One upright shaft carries a 1,000 W motor's rotor and brake and drives the first gear of a wheel unit. Measured up from that gear's lower face, the gear is 12 mm wide, with 87 teeth of module 1.25, 65 mm away; a 25 mm seal lies from 26 to 33 mm, a 25 × 47 × 12 mm bearing from 34, a rotor of 26 mm bore from 107 to 187 with an 8 × 7 × 22 mm key, a sensor magnet with a 20 mm D-bore from 232.4 to 236.4, a 17 × 35 × 10 mm bearing from 245, and a brake hub of 15 mm bore from 261 to 280 with a 5 × 5 × 10 mm key and a circlip above. Seal, lower bearing and rotor go on from the ends, the magnet must be timed to the rotor, and the shaft sees up to 17.8 N m; 400 a year.

The gear and its centres call for 17 teeth. Their roots are only 18.1 mm across, too small for a keyed pinion, so the teeth are hobbed on the shaft itself. Their tips, at 23.75 mm, pass through the 25 mm seal and bearing.

The weakest place is the 17 mm neck above the pinion. The tooth force is 17.8 / 0.0106 / cos 20° = 1.78 kN, and 20 mm away it bends the neck with 32 × 35,700 / (π × 17³) = 74 MPa. A sharp corner where the neck meets the 25 mm seat would multiply that stress and could crack in hardening. So the corner has a radius of 1 mm, and the peak is about 2 × 74 = 148 MPa. I use 16MnCr5, case hardened and ground.

From the 30 mm collar between bearing and rotor, no seat is larger than the one before it, either way, so every piece slides on from its own end. The rotor seat has 0.03 mm of interference; the brake seat is 0.02 mm under size and goes together by hand.

The magnet's flat, 9 mm from the axis, is on the same side as the rotor's key and is milled in the same set-up. That times the sensor by shape.

The model, in CadQuery:

```python
"""Motor shaft of the wheel unit, z up. The gear's lower face, from which the brief measures, is at z = 143."""

from math import acos, cos, degrees, pi, radians, sin, tan
import cadquery as cq

EDGE = 0.5  # lead-in on turned edges
PRESS = 0.03
K6 = 0.01  # interference of a small bearing's seats, ISO 286 k6 and N7
P9 = 0.02  # a key's seat is so much narrower than the key
EASY = 0.02  # play of a seat that goes together by hand, ISO 286 g6 and H7


class Gear:
    """Involute teeth at 20 degrees from z0 to z1; one tooth points along +x."""

    def __init__(self, module, teeth, z0, z1):
        self.module, self.teeth, self.z0, self.z1 = module, teeth, z0, z1
        self.tip = module * (teeth + 2)
        self.backlash = 0.06 * module


class Key:
    """DIN 6885 A parallel key, on the +x side of its shaft."""

    def __init__(self, width, height, length, sunk):
        self.width, self.height, self.length = width, height, length
        self.sunk = sunk  # into the shaft


def polar(r, angle):
    return r * cos(radians(angle)), r * sin(radians(angle))


def steps(start, *seats):
    """Corners of a stepped outline; each seat is (diameter, where it ends)."""
    corners = []
    for d, end in seats:
        corners += [(d, start), (d, end)]
        start = end
    return corners


def section(outside, edge=EDGE):
    """Half section in the XZ plane, with every square outside edge chamfered."""
    corners = [*outside, (0, outside[-1][1]), (0, outside[0][1])]
    corners = [cq.Vector(d / 2, z) for d, z in corners]
    points = []
    for a, p, b in zip(corners[-1:] + corners, corners, corners[1:] + corners[:1]):
        come, go = (p - a).normalized(), (b - p).normalized()
        if p.x and come.cross(go).z > 0.99 and min((p - a).Length, (b - p).Length) > 1.9 * edge:
            points += [p - come * edge, p + go * edge]
        else:
            points.append(p)
    return points


def half_tooth(gear, r):
    """Half the angle, in degrees, that an involute tooth fills at radius r."""
    pressure = radians(20)
    slope = acos(min(gear.module * gear.teeth / 2 * cos(pressure) / r, 1))
    at_pitch = (pi / 2 - gear.backlash / gear.module) / gear.teeth
    return degrees(at_pitch + tan(pressure) - pressure - tan(slope) + slope)


def tooth_gaps(gear, dedendum=1.25, addendum=1.08):
    """The room around all teeth, which are drawn a little higher than the blank."""
    pitch_r = gear.module * gear.teeth / 2
    root, tip = pitch_r - gear.module * dedendum, pitch_r + gear.module * addendum
    foot = pitch_r * cos(radians(20))
    middle = (foot + tip) / 2
    at_foot, at_middle, at_tip = (half_tooth(gear, r) for r in (foot, middle, tip))
    step = 360 / gear.teeth
    gaps = (cq.Workplane("XY", origin=(0, 0, gear.z0))
            .circle(gear.tip / 2 + 1)
            .moveTo(*polar(foot, -at_foot)))
    for k in range(gear.teeth):
        angle = k * step
        gaps = (gaps
                .threePointArc(polar(middle, angle - at_middle), polar(tip, angle - at_tip))
                .lineTo(*polar(tip, angle + at_tip))
                .threePointArc(polar(middle, angle + at_middle), polar(foot, angle + at_foot))
                .lineTo(*polar(root, angle + at_foot))
                .threePointArc(polar(root, angle + step / 2), polar(root, angle + step - at_foot))
                .lineTo(*polar(foot, angle + step - at_foot)))
    return gaps.close().extrude(gear.z1 - gear.z0)


def key_seat(key, shaft_d, z):
    """Room for a key whose middle is at z."""
    floor = cq.Plane(origin=(shaft_d / 2 - key.sunk, 0, z), xDir=(0, 0, 1), normal=(1, 0, 0))
    return cq.Workplane(floor).slot2D(key.length, key.width - P9).extrude(key.height)


def hall_flat(z0, z1):
    return (cq.Workplane("XY", origin=(HALL_FLAT, 0, z0))
            .box(HALL_SEAT, HALL_SEAT, z1 - z0, centered=(False, True, False)))


KEY_5 = Key(5, 5, 10, 3)
KEY_8 = Key(8, 7, 22, 4)
BEARING_6003 = 17  # bore
BEARING_6005 = 25
BRAKE_PLATE, BRAKE_BORE = 6, 15
BRAKE_CLIP = 14.3  # DIN 471; the groove's floor
BRAKE_HUB, BRAKE_SHOULDER, CLIP_GROOVE = 14, 1, 1.1  # the hub slides onto its key by hand, between a shoulder and a circlip
HALL_GAP = 4.6
HALL_SEAT, HALL_FLAT = 20, 9
HALL_MAGNET = 4  # width
C_MOTOR_PINION = Gear(1.25, 17, 142, 157)
C_SHIELD_TOP = 403
C_NOSE_END = 169
C_CORE = (250, 330)
C_ROTOR_SEAT = 26
C_SHIELD_IN = 384
C_TOP_BEARING = 388
C_CORE_MIDDLE = sum(C_CORE) / 2
C_BRAKE_CLIP = C_SHIELD_TOP + BRAKE_PLATE + BRAKE_HUB
C_HALL_SEAT = (C_SHIELD_IN - HALL_GAP - HALL_MAGNET, C_TOP_BEARING)
C_MOTOR_SHAFT = steps(C_MOTOR_PINION.z0,
                      (C_MOTOR_PINION.tip, C_MOTOR_PINION.z1),
                      (17, C_NOSE_END),
                      (BEARING_6005 + K6, 189),
                      (30, C_CORE[0]),
                      (C_ROTOR_SEAT + PRESS, C_HALL_SEAT[0]),
                      (HALL_SEAT, C_HALL_SEAT[1]),
                      (BEARING_6003 + K6, C_SHIELD_TOP + BRAKE_SHOULDER),
                      (BRAKE_BORE - EASY, C_BRAKE_CLIP),
                      (BRAKE_CLIP, C_BRAKE_CLIP + CLIP_GROOVE),
                      (BRAKE_BORE - EASY, 427))
C_BRAKE_KEY = C_SHIELD_TOP + BRAKE_PLATE + BRAKE_HUB / 2

shaft = cq.Workplane("XZ").polyline(section(C_MOTOR_SHAFT)).close().revolve(360, (0, 0), (0, 1))

# The neck's corner under the 25 mm seat, the most stressed place, has a radius of 1 mm
neck_corner = cq.selectors.BoxSelector((-9, -9, C_NOSE_END - 0.1), (9, 9, C_NOSE_END + 0.1), boundingbox=True)
shaft = shaft.edges(neck_corner).fillet(1)

result = (shaft
          .cut(key_seat(KEY_5, BRAKE_BORE, C_BRAKE_KEY))
          .cut(key_seat(KEY_8, C_ROTOR_SEAT, C_CORE_MIDDLE))
          .cut(hall_flat(*C_HALL_SEAT))
          .cut(tooth_gaps(C_MOTOR_PINION)))
```
